As a 4.9 kg floor robot backs onto its dock's ramp, a small roller lifts its tail. You are designing the piece that bears the roller and also steers the tail into a notch in the dock.

Datum: robot centre, floor level, rear +y. Roller: 14 across, 17.2 long, axis along x at y=147, z=8, on a steel pin 3 × 24. Allow 25 N on it. The chassis's underside is at z=12, with an opening 21.2 × 15.8 centred on the roller, 2.5 deep, and a boss for one 2.9 screw at (0,162).

The dock's notch is 47 wide at its mouth and narrows to 25. Parked, its floor rises from z=3.5 at y=157 to z=10.5 at y=173. Sills and grit rub the underside. Make 60,000 a year.

The piece rubs on sills and on the dock, so I choose PA6, moulded, with two side pins in the tool for the axle's holes.

The body is a keel 24 wide and 32 long, reaching down to z=4.5. That leaves 0.5 a side in the notch, and the rear corners have R9 to find its mouth. Behind the roller the underside slopes up to z=9.5, above the notch's rising floor. As the robot drives forward, a sill higher than 4.5 would strike an upright front face before it met the roller. The lower front edge therefore has a bevel of 3.5 × 45°, and sills up to 8 high ride up it. The wall before the roller is only 2.2 thick, and there the bevel alone would run out into the pocket in a knife edge. Between the keel's sides that wall therefore ends flat at z=7, where the bevel leaves it 1.3 thick; the sills ride up the two sides, each 3 wide.

The roller runs in a pocket that narrows downward by its draft and leaves at least 0.3 at each end and 0.7 before and behind. The pin is pressed into holes of 2.95. Each side bears 12.5 N on 3 × 3 mm, about 1.4 MPa, which is little for nylon.

Two cheeks stand up into the chassis opening with 0.1 of play and take the push from the ramp, so the single screw only holds the piece up. Its head is 2.4 high: on a seat at z=9.5 it would reach down to z=7.1, and its rear edge would stand up to 0.4 proud of the slope, where sills rub. The seat is therefore at z=10, which sinks that edge by 0.1 and leaves 2 of nylon above the head. Two pockets beside the screw core out the thick rear.

The part in CadQuery (millimetres):

```python
"""Tail housing. Bears the roller that lifts the tail onto the ramp and over sills; as a keel it centres the robot in the dock's notch."""

import math
import cadquery as cq

DRAFT = 0.6  # upright walls lean by this much
WALL = 2.5
CLEAR_D = 3.2
UNDER = 12
FLOOR = 14.5
TAIL_D, TAIL_AXLE, TAIL_SCREW = 14, (147, 8), (0, 162)  # tail roller, 1 above the floor


def about(centre, half):
    return centre - half, centre + half


def lean(height):
    """What a drafted wall loses over that height."""
    return abs(height) * math.tan(math.radians(DRAFT))


def outline(x, y, r, level, inset=0):
    """A rectangle over the spans x and y; r holds the corner radii at the low and the high y."""
    sketch = (
        cq.Sketch()
        .push([(sum(x) / 2, sum(y) / 2)])
        .rect(x[1] - x[0] - 2 * inset, y[1] - y[0] - 2 * inset)
        .reset()
    )
    if r:
        sketch = sketch.vertices("<Y").fillet(r[0] - inset).reset()
        sketch = sketch.vertices(">Y").fillet(r[1] - inset).reset()
    return sketch.moved(cq.Location((0, 0, level)))


def block(x, y, z, r=None):
    """A pad or pocket. It runs from the first value of z to the second, and narrows that way by the draft."""
    start, end = z
    return (
        cq.Workplane("XY")
        .placeSketch(outline(x, y, r, start), outline(x, y, r, end, lean(end - start)))
        .loft(ruled=True)
    )


TAIL_HALF, TAIL_SPAN, TAIL_KEEL, TAIL_POCKET = 12, (137, 169), 4.5, 9
TAIL_BEVEL, TAIL_LIP, TAIL_SEAT = 3.5, 7, 10  # front bevel; levels of the front wall's end and of the screw's seat

pocket, knee = about(TAIL_AXLE[0], TAIL_D / 2 + 0.8), TAIL_AXLE[0] + 9

slopes = (
    cq.Workplane("YZ")
    .polyline([(knee, TAIL_KEEL), (TAIL_SPAN[1], TAIL_KEEL), (TAIL_SPAN[1], UNDER - WALL)])
    .close()
    .polyline([(TAIL_SPAN[0], TAIL_KEEL), (TAIL_SPAN[0] + TAIL_BEVEL, TAIL_KEEL), (TAIL_SPAN[0], TAIL_KEEL + TAIL_BEVEL)])  # sills ride up it
    .close()
    .extrude(TAIL_HALF, both=True)
)

part = (
    block(about(0, TAIL_HALF), TAIL_SPAN, (UNDER, TAIL_KEEL), (2, 9))
    .cut(slopes)
    .union(block(about(0, TAIL_POCKET + 1.5), pocket, (UNDER, FLOOR)))
    .cut(block(about(0, TAIL_POCKET), pocket, (FLOOR, TAIL_KEEL)))
    .cut(block(about(0, TAIL_POCKET - 0.2), (TAIL_SPAN[0] - 1, pocket[0] + 1), (TAIL_KEEL, TAIL_LIP)))  # ends the front wall flat, with no knife edge
)

for side in (1, -1):
    part = part.cut(block(about(side * 7.2, 2.2), about(TAIL_SCREW[1] - 1, 3), (UNDER, UNDER - 3.5), (1.5, 1.5)))

screw_head = cq.Solid.makeCone(
    6.2 / 2, 6.2 / 2 - lean(TAIL_SEAT - TAIL_KEEL), TAIL_SEAT - TAIL_KEEL, cq.Vector(*TAIL_SCREW, TAIL_KEEL)
)
screw_hole = cq.Workplane("XY", origin=(*TAIL_SCREW, TAIL_SEAT)).circle(CLEAR_D / 2).extrude(UNDER - TAIL_SEAT)
tail_bore = cq.Workplane("YZ", origin=(0, *TAIL_AXLE)).circle(2.95 / 2).extrude(TAIL_HALF + 1, both=True)

result = part.cut(cq.Workplane(obj=screw_head)).cut(screw_hole).cut(tail_bore)
```
